A ball screw lifts the middle tube of a telescopic column through this plate, which closes the tube's lower end. With the screw's axis as datum, the nut has a 36 mm body, a 58 mm flange and four M5 threads on a 47 mm circle. The tube measures 163 by 129.2 mm outside and has M6 threads in its end at (±72, ±47.8). Rubber buffers with M6 studs stand on top at (48, 34) and (−48, −34) to catch the inner stage. Two more buffers, 25 mm across, meet the underside at (0, ±46). The plate travels in a space of 181 by 134 mm. The nut pushes up with 2,000 N, and 6,000 N at the motor's peak. One goes into each of 100 columns a year.

The nut's flange goes underneath, so lifting presses it against the plate and the M5 screws only have to hold it there. The body passes up through a 36.6 mm hole.

The plate works as a beam between the tube's sides, 144 mm apart. Taking the peak load at the middle, 3,000 N × 72 mm = 216 N m. Across the bore 92.6 mm of width remain, so 9.53 mm plate sees about 154 MPa, against some 275 MPa yield for 6061-T6. At the rated 2,000 N it is 51 MPa.

The outline matches the tube, with 4 mm corners, and so clears the space around it. The four M6 screws are countersunk from below, to leave the underside flat for the buffers. The upper buffers screw into threads through the full thickness.

A flat plate with round holes suits laser cutting, then drilling in a jig. It is tumbled and anodised.

The model, in CadQuery:

```python
"""Nut plate."""

import cadquery as cq

CLEARANCE = {5: 5.5, 6: 6.6}  # ISO 273, medium
FLAT_HEAD = 2.24  # ISO 10642: head over thread
PLATE_8 = 7.94
PLATE_10 = 9.53
PLATE_19 = 19.05
FIXED_INSIDE = 158.2
GUIDE_H, GUIDE_SEAT = 16, 1.5
MIDDLE_DEPTH = FIXED_INSIDE - 2 * (GUIDE_H - GUIDE_SEAT)
MIDDLE = (163, MIDDLE_DEPTH)
TUBE_R = 4
SIDE_T = PLATE_19
CHANNEL_W = 78
INNER_BUFFER = (48, 34)
NUT_D = 36
NUT_PCD = 47

side_width = MIDDLE[1] - 2 * PLATE_8
buffer_x, buffer_y = INNER_BUFFER

result = (
    cq.Workplane("XY")
    .rect(*MIDDLE)
    .extrude(PLATE_10)
    .edges("|Z")
    .fillet(TUBE_R)
    .faces(">Z")
    .workplane(origin=(0, 0, 0))
    .hole(NUT_D + 0.6)
    .polarArray(NUT_PCD / 2, 45, 360, 4)
    .hole(CLEARANCE[5])
    .pushPoints([(buffer_x, buffer_y), (-buffer_x, -buffer_y)])
    .hole(6)
    # In the ends of a stage's sides, on both hands of the belt channel.
    .faces("<Z")
    .workplane(origin=(0, 0, 0))
    .rarray(MIDDLE[0] - SIDE_T, (side_width + CHANNEL_W) / 2, 2, 2)
    .cskHole(CLEARANCE[6], FLAT_HEAD * 6, 90)
)
```
